At the end of a robot's forearm, a cutting tool swings on a short shaft. You design the housing for that shaft's bearings. The datum is the forearm's outer face, and distances run outward.

The forearm's wall is 5 mm thick and 55 mm wide there, with a 30 mm hole and four clearance holes for M3 on a 38 mm circle. The shaft carries two sealed ball bearings, 17 x 26 x 5 mm, at 0 to 5 and 17 to 22. A 12.00 mm spacer stands between their inner rings, and an end screw clamps the stack. A flange on the shaft, 48 mm across, starts at 22.6.

The tool and a snagged stem tilt the shaft with 7.3 N m at worst. The tool's belt needs the shaft to run true to the 30 mm hole. It works in damp air with sap about. 30 a year.

The bearings' middles are 17 mm apart, so 7.3 N m puts 430 N on each. The housing carries that without effort; its real task is to keep two seats in line. Both are turned to 26.009 mm, a sliding fit for the standing rings, from one bar of 6061.

A spigot of 29.96 mm, 2 mm long, centres the barrel in the forearm's hole. The outside is 50 mm, which leaves metal round four M3 threads on the 38 mm circle and stays inside the forearm's width. The threads enter from the back, so no screw shows on the tool's side. The barrel ends at 22 mm, 0.6 short of the turning flange.

Between the seats stands a shoulder with a 23 mm bore. It is 11.95 mm long, 0.05 less than the spacer. The end screw's force therefore runs through spacer and inner rings. With a longer shoulder it would go through the balls and press them into their tracks.

The part in CadQuery (millimetres):

```python
"""Wrist barrel. Its shoulder is 0.05 shorter than the spacer, so that the end screw's force goes round the balls."""

import cadquery as cq

PITCH = {2: 0.4, 2.5: 0.45, 3: 0.5, 4: 0.7, 5: 0.8, 6: 1, 8: 1.25, 10: 1.5, 12: 1, 22: 1.5, 23: 1}  # M12, M22 and M23 are the fine threads of sensors, buttons and connectors
LEAD_IN = 0.5
BEARINGS = {"688": (8, 16, 5), "6803": (17, 26, 5), "6805": (25, 37, 7)}

BARREL_D = 50
BARREL_L = 22
BARREL_BOLTS = (38 / 2, 45, 360, 4)  # radius, start, angle, count


def tapped(body, bolts, m, depth):
    """A blind thread, with the tap drill three pitches deeper."""
    plane = cq.Workplane("XY")
    return (
        body.copyWorkplane(plane).polarArray(*bolts).circle(m / 2).cutBlind(depth)
        .copyWorkplane(plane).polarArray(*bolts).circle((m - PITCH[m]) / 2).cutBlind(depth + 3 * PITCH[m])
    )


def h7(size):
    """The seat for a bearing's standing ring, to ISO H7: it slides."""
    return BEARINGS[size][1] + 0.009


seat, wide = h7("6803"), BEARINGS["6803"][2]
barrel = (
    cq.Workplane("XZ")
    .polyline([
        (seat / 2, -2),
        (29.96 / 2, -2),
        (29.96 / 2, 0),
        (BARREL_D / 2, 0),
        (BARREL_D / 2, BARREL_L),
        (seat / 2, BARREL_L),
        (seat / 2, BARREL_L - wide),
        (23 / 2, BARREL_L - wide),
        (23 / 2, wide + 0.05),
        (seat / 2, wide + 0.05),
    ])
    .close()
    .revolve(360, (0, 0), (0, 1))
)
barrel = barrel.faces("<Z or >Z").edges(cq.selectors.RadiusNthSelector(0)).chamfer(0.3)
barrel = barrel.faces("<Z").edges(cq.selectors.RadiusNthSelector(-1)).chamfer(LEAD_IN)
barrel = barrel.edges(cq.selectors.RadiusNthSelector(-1)).chamfer(LEAD_IN)
barrel = tapped(barrel, BARREL_BOLTS, 3, 9)

result = barrel
```
